The mower's two work lamps need protection from branches, above and on their inner sides. Slotted front plates, 1.9 mm thick, will guard them from ahead; your part holds those plates and ties both hoods to the frame.

Measure from the centre line and from the top of the front cross tube, which is 38 mm deep. The lamps stand on it at x = ±208; they are 88 mm wide and reach 57 mm up. Each front plate's back is 12 mm ahead of the tube's front face. Its top edge is 75 mm up, from x = 161 to 281, and its inner edge slopes down to about x = 117 at the tube. M8 threads lie in the middle of the tube's top at x = ±99.

Only branches load it. It must come off to change a lamp. 600 a year.

One strip can make both hoods: roof, sloping inner wall, a flat across the middle, then the same again. That is four folds in 1.9 mm DC01 sheet and one part to bolt on, and the two hoods stay in line with each other.

The strip follows the edges of the front plates, so these are simply welded to it. The roofs run from x = 161 to 281 at 75 mm, which leaves 16 mm above the lamps. The walls slope down to x = 117, and the middle lies flat on the tube.

Two 9 mm holes at x = ±99 take the M8 bolts. They are 31 mm behind the strip's front edge, over the middle of the tube. With both bolts out, the hoods lift off together and free the lamps. The strip is 58 mm deep. It is powder-coated after welding.

The part in FreeCAD (millimetres):

```python
"""Hood strip. One strip makes the roofs and inner walls of both hoods; it lies on z = 0, its front edge at y = 0."""

import math

import FreeCAD as App
import Part
from FreeCAD import Vector

THIN, THIN_R = 1.9, 1.9
PLATE = 3.04
M8_HOLE = 9
RAIL_TOP = 330
RAIL_FRONT = -403
FRAME_FRONT = RAIL_FRONT - PLATE
TUBE = 38.1
HOOD_FRONT, HOOD_DEPTH, HOOD_TOP, HOOD_X, HOOD_INNER_X, HOOD_FOOT_X, HOOD_BOLT_X = -420, 58, 405, 281, 161, 117, 99
NORMAL = Vector(0, -1, 0)  # sections are drawn in the XZ plane, seen from the front


def beside(points, gap):
    """The corners of a line that runs gap to the left of the given one."""
    lefts = [NORMAL.cross((q - p).normalize()) for p, q in zip(points, points[1:])]
    out = []
    for p, a, b in zip(points, lefts[:1] + lefts, lefts + lefts[-1:]):
        out.append(p + (a + b) * (gap / (1 + a.dot(b))))
    return out


def outline(points, radii):
    """A polygon; a radius above zero rounds that corner."""
    corners = []
    for k, (p, r) in enumerate(zip(points, radii)):
        if r == 0:
            corners.append([p])
            continue
        a = (points[k - 1] - p).normalize()
        b = (points[(k + 1) % len(points)] - p).normalize()
        angle = a.getAngle(b) / 2
        reach = r / math.tan(angle)
        middle = p + (a + b).normalize() * (r / math.sin(angle) - r)
        corners.append([p + a * reach, middle, p + b * reach])

    edges = []
    for k, corner in enumerate(corners):
        edges.append(Part.LineSegment(corners[k - 1][-1], corner[0]).toShape())
        if len(corner) == 3:
            edges.append(Part.Arc(*corner).toShape())
    return Part.Face(Part.Wire(edges))


def folded(points, t, r):
    """The section of a folded sheet: the points follow one face, and the metal lies to their left."""
    back = beside(points, t)
    face_r, back_r = [0] * len(points), [0] * len(points)
    for k in range(1, len(points) - 1):
        a, b, c = points[k - 1 : k + 2]
        left = (b - a).cross(c - b).dot(NORMAL) > 0
        face_r[k] = r + t if left else r
        back_r[k] = r if left else r + t
    return outline(points + back[::-1], face_r + back_r[::-1])


top = HOOD_TOP - RAIL_TOP
half = [(HOOD_X, top), (HOOD_INNER_X, top), (HOOD_FOOT_X, THIN)]
points = [Vector(x, 0, z) for x, z in half + [(-x, z) for x, z in half[::-1]]]
strip = folded(points, THIN, THIN_R).extrude(Vector(0, HOOD_DEPTH, 0))
for s in (1, -1):
    start = Vector(s * HOOD_BOLT_X, FRAME_FRONT + TUBE / 2 - HOOD_FRONT - THIN, 0)
    strip = strip.cut(Part.makeCylinder(M8_HOLE / 2, THIN, start))

result = strip
Part.show(result)
```
